The soft rubbery hub of a robot vacuum's side brush needs a hard centre to fix it to its drive shaft. The datum is the end face of the shaft, 7 mm above the floor, with heights upward. The shaft ends in a 4.8 mm square with 0.6 mm corner radii, 3 mm high, below a round shoulder of 7 mm diameter. A 2.2 mm screw with a 4.2 mm head enters its centre from below. The hub will be moulded round this piece, from −2 to +2.3 mm, with a radius of 9 mm at its foot and 11 mm at the datum. The brush can stall at 0.1 N·m, and owners replace it with a screwdriver. Make 100,000 a year.

Two joints must carry 0.1 N·m: shaft to core, and core to soft hub.

- **To the shaft:** a 4.9 mm square pocket, 3 mm deep, slides on by hand. The body round it is 11 mm across, which leaves 2.2 mm at the pocket's corners. A 2 mm floor with a 2.5 mm hole takes the screw's head, so the clamping force never rests on the soft material.
- **To the hub:** a smooth disc would rely on the bond alone. Four wings, 17 mm across and 1.4 mm thick, are buried in the hub. At a mean radius of 7 mm each takes 0.1 / (4 × 0.007) = 3.6 N. The same wings keep the hub from sliding off along the axis.

ABS is hard enough for the square and cheap to mould. The body narrows both ways from the wings, where the mould parts, so it needs no slides.

CAD program (CadQuery, mm):

```python
"""Brush core. Here z = 0 is the floor; the brief's datum, the shaft's end face, lies at z = 7 (BRUSH_Z)."""

import math
import cadquery as cq

FINE_DRAFT = 0.6
SMALL_CLEAR = 2.5
BRUSH_Z = 7
BRUSH_SQUARE = 4.8


def lean(height, draft=FINE_DRAFT):
    return height * math.tan(math.radians(draft))


def brush_core_form():
    """Four wings key it into the soft hub."""
    form = (
        cq.Workplane("XZ")
        .polyline([
            (0, BRUSH_Z - 2),
            (11 / 2 - lean(2), BRUSH_Z - 2),
            (11 / 2, BRUSH_Z),
            (11 / 2 - lean(3), BRUSH_Z + 3),
            (0, BRUSH_Z + 3),
        ])
        .close()
        .revolve(360, (0, 0, 0), (0, 1, 0))
    )
    wing = cq.Workplane("XY", origin=(0, 0, BRUSH_Z)).box(17, 4, 1.4).edges("|Z").fillet(1)
    wings = wing.union(wing.rotate((0, 0, 0), (0, 0, 1), 90))
    return form.union(wings)


def make_brush_core():
    """Hard, to take the shaft's square and the screw's head"""
    socket = (
        cq.Workplane("XY", origin=(0, 0, BRUSH_Z))
        .rect(BRUSH_SQUARE + 0.1, BRUSH_SQUARE + 0.1)
        .extrude(3)
        .edges("|Z")
        .fillet(0.5)
    )
    bore = cq.Workplane("XY").circle(SMALL_CLEAR / 2).extrude(BRUSH_Z)
    return brush_core_form().cut(socket).cut(bore)


result = make_brush_core()
```
